Batteries and motor drivers sit in the closed hull of an outdoor robot. Its rear end needs a removable cover that also carries the cooling fan.

Measure from the underside of the hull at its lower rear edge, on the centre line; +x is the robot's left.
- The hull is 452 mm wide. Its rear edge is vertical up to 219 mm, then steps 30 mm rearward and runs up to 307 mm, where an overhanging deck begins.
- M6 threads are at x = ±69 and ±207, at heights of 27 mm on the lower face and 280.5 mm on the upper.
- The fan is at x = −104, 144 mm up. Its filter housing is 130 mm square and stands 52 mm outside. It needs a 114 mm opening and four 4.8 mm screws on a 105 mm square.
- Rain and mud; no load but the 0.4 kg fan and knocks.
- 300 a year.

The hull's end has a step, so the cover gets the same step: two 90 degree bends in one 3 mm S235 sheet. Laser cutting makes the fan's opening and all holes before bending, without extra tools.

The horizontal part lies 3 mm below the hull's step, which lets the bend's inner radius clear the corner of the walls. Its underside is 213 mm up. The fan housing ends at 209 mm, so it fits below with 4 mm to spare and gets some shelter from the step.

On its own, the same 3 mm would leave a slit 30 mm long open under each side wall, and rain and mud could get in there. So a strip of self-adhesive closed-cell EPDM foam, 30 mm long, 10 mm wide and 5 mm thick, is stuck on top of the horizontal part at each end after coating. Its rear end butts against the upper part of the plate and its front end is laid over the bend; the wall squeezes it to 3 mm. The plate is pushed on about 3 mm low and then lifted to its screw holes, so that the walls don't drag the foam off.

The upper edge stops at 306 mm, 1 mm below the deck, so the plate can be taken off without touching the deck. Width is 452 mm, to cover both wall edges.

Eight 6.6 mm holes take the M6 screws. The fan has its 114 mm opening and four 5.5 mm holes. Powder coating protects the cut edges.

CAD program (build123d, mm):

```python
"""Tail plate, drawn where it stands on the robot: the brief's datum is at x = 0, y = 845, z = 178, with +y to the rear and +z up."""

import math
from build123d import *

SIDES = (1, -1)
CLEAR = {3: 3.4, 4: 4.5, 5: 5.5, 6: 6.6, 8: 9, 10: 11, 12: 12.5}  # clearance holes
HULL_X = 226
HULL_Z = (178, 485)
HULL_T = 4
NOSE = ((-761, 259), (-786, 326), (-786, 420))
HULL_TAIL, HULL_STEP_Z = (845, 875), 397
COVER_T, END_BAR, END_SCREW_X, TOP_BAR_Z = 3, (46, 6), (-207, -69, 69, 207), 458.5
NOSE_SCREWS = ((0, -18), (0, 18))
HULL_FAN = (-104, 322)  # it blows filtered air forward over batteries, drivers and motors, and keeps engine heat and fumes out
FAN_HOLES = 105


def square(axis, at):
    """The plane square to a signed axis ("+x", "-z") at a coordinate."""
    unit = Vector(*(float(axis[1] == k) for k in "xyz"))
    return Plane(origin=unit * at, z_dir=unit if axis[0] == "+" else -unit)


def outline(corners):
    """A face from corners (u, v) or (u, v, radius)."""
    path = []
    for k, corner in enumerate(corners):
        here = Vector(*corner[:2])
        back, on = ((Vector(*c[:2]) - here).normalized() for c in (corners[k - 1], corners[(k + 1) % len(corners)]))
        if len(corner) > 2 and corner[2]:
            half = math.radians(back.get_angle(on)) / 2
            leg = corner[2] / math.tan(half)
            path.append((here + back * leg, here + (back + on).normalized() * (corner[2] / math.sin(half) - corner[2]), here + on * leg))
        else:
            path.append((here,))
    edges = []
    for turn, following in zip(path, path[1:] + path[:1]):
        edges += [Edge.make_three_point_arc(*turn)] if len(turn) > 1 else []
        edges += [Edge.make_line(turn[-1], following[0])] if (turn[-1] - following[0]).length > 1e-5 else []
    face = Face(Wire(edges))
    return face if face.normal_at().Z > 0 else -face


def at(x, y, z, way="+z", across=None):
    """A place whose z points along a signed axis or a vector, and whose x points across."""
    z_dir = square(way, 0).z_dir if isinstance(way, str) else Vector(way).normalized()
    x_dir = Vector(across or ((0, 1, 0) if abs(z_dir.X) > 0.7 else (1, 0, 0)))
    return Location(Plane(origin=(x, y, z), x_dir=x_dir - z_dir * x_dir.dot(z_dir), z_dir=z_dir))


def rod(d, x, y, z):
    """A cylinder along the one coordinate that is given as (from, to)."""
    p, q = (Vector(*(v[k] if isinstance(v, tuple) else v for v in (x, y, z))) for k in (0, 1))
    return Solid.make_cylinder(d / 2, (q - p).length, Plane(origin=p, z_dir=q - p))


def bore(d, place, deep=12.0):
    """A cylinder along a place's z, reaching deep to both sides."""
    return place * rod(d, 0, 0, (-deep, deep))


def cut(*solids):
    """Takes solids out of the piece that is being built."""
    add(list(solids), mode=Mode.SUBTRACT)


def prism(shape, axis, start, end):
    """An outline drawn along x (corners y, z), y (x, z) or z (x, y) between two limits."""
    plane = {"x": Plane.YZ.offset(start), "y": Plane.XZ.offset(-start), "z": Plane.XY.offset(start)}[axis]
    return Solid.extrude(plane * (shape if isinstance(shape, Face) else outline(shape)), square("+" + axis, 0).z_dir * (end - start))


def bent(path, t, radius):
    """The section of a sheet that lies t thick to the left of a path; a corner's third number is its own inner radius."""
    points = [Vector(*p[:2]) for p in path]
    lefts = [Vector(0, 0, 1).cross(b - a).normalized() for a, b in zip(points, points[1:])]
    near, far = [], []
    for k, p in enumerate(points):
        a, b = lefts[max(k - 1, 0)], lefts[min(k, len(lefts) - 1)]
        q, turn, r = p + (a + b) * (t / (1 + a.dot(b))), a.cross(b).Z, path[k][2] if len(path[k]) > 2 else radius
        near.append((p.X, p.Y, 0 if abs(turn) < 1e-9 else r + t * (turn > 0)))
        far.append((q.X, q.Y, 0 if abs(turn) < 1e-9 else r + t * (turn < 0)))
    return outline(near + far[::-1])


def corners_of(w, h):
    return [(u * w / 2, v * h / 2) for u in SIDES for v in SIDES]


def worked(blank, *holes):
    """A piece from a blank, less its holes and cut-outs."""
    with BuildPart() as piece:
        add(blank)
        if holes:
            cut(*holes)
    return piece.part


def end_bar_places():
    """The tapped bars across the hull's ends: the middle of the face that a cover lies on."""
    low = HULL_Z[0] + HULL_T + END_BAR[0] / 2
    return [at(0, NOSE[0][0], low, "-y"), at(0, HULL_TAIL[0], low, "+y"), at(0, HULL_TAIL[1], TOP_BAR_Z, "+y")]


def end_screws(bars, tabs=()):
    return [bar * Pos(x, 0) for bar in bars for x in END_SCREW_X] + [tab * Pos(*p) for tab in tabs for p in NOSE_SCREWS]


def end_cover(path, screws, *holes):
    return worked(prism(bent(path, COVER_T, COVER_T), "x", -HULL_X, HULL_X), *[bore(CLEAR[6], place) for place in screws], *holes)


def hull_fan_place():
    return at(HULL_FAN[0], HULL_TAIL[0] + COVER_T, HULL_FAN[1], "+y")


# After coating, a foam strip 30 x 10 x 5 is stuck on each end of the horizontal part, and fills the 3 under the side walls
result = end_cover([(HULL_TAIL[1], HULL_Z[1] - 1), (HULL_TAIL[1], HULL_STEP_Z - 3), (HULL_TAIL[0], HULL_STEP_Z - 3), (HULL_TAIL[0], HULL_Z[0])], end_screws(end_bar_places()[1:]), bore(114, hull_fan_place()), *[bore(CLEAR[5], hull_fan_place() * Pos(*p)) for p in corners_of(FAN_HOLES, FAN_HOLES)])
```
